On the outside of a tracked robot, M6 button screws (head 10.5 mm across and 3.3 high) clamp a painted 5 mm aluminium plate to the ends of heavily loaded pins, and this part goes under the head to save the plate from being crushed. The plate's hole is 6.6 mm, the screw is 20 mm long, the pin behind the plate is tapped at least 15 mm deep, and the screw pulls with about 6 kN. The next screw's head begins 26.7 mm from the axis; mud and scrapes are usual, and 160 are needed a year.

Bare, the screw's head would press on the ring between 6.6 and 10.5 mm: 6,000 / 52 = 115 MPa on painted aluminium. Through a 2 mm floor the load spreads to about 14.5 mm, which brings it down to 46 MPa.

The screw has thread to spare: 20 − 2 − 5 leaves 13 mm in the pin, where about 6 mm would do in steel, and it ends 2 mm short of the tapped depth. I keep the floor thin because a thicker one would set the head further out from the plate, and with it the rim, which is drawn twice as high as the floor is thick; both would then meet more scrapes.

Round the floor stands a rim, 32 mm across and 4 mm high. The head sits in its 22 mm dish, so only 1.3 mm of it stands out to catch on things. The radius of 16 mm keeps well clear of the next screw. I turn the cap from aluminium bar, dish it and part it off, with the outer edge chamfered by 0.8 mm.

CAD program (CadQuery, mm):

```python
"""Pivot cap."""

import cadquery as cq

CLEAR = {3: 3.4, 4: 4.5, 5: 5.5, 6: 6.6, 8: 9}

CAP_T = 2


def dished_cap(diameter, dish):
    return (
        cq.Workplane("XY")
        .circle(diameter / 2)
        .extrude(2 * CAP_T)
        .faces("<Z")
        .chamfer(0.3)
        .faces(">Z")
        .chamfer(0.8)
        .faces(">Z")
        .workplane()
        .hole(dish, CAP_T)
        .faces(">Z")
        .edges(cq.selectors.RadiusNthSelector(0))
        .chamfer(0.5)
        .faces("<Z")
        .workplane()
        .hole(CLEAR[6])
    )


cap = dished_cap(32, 22)

result = cap
```
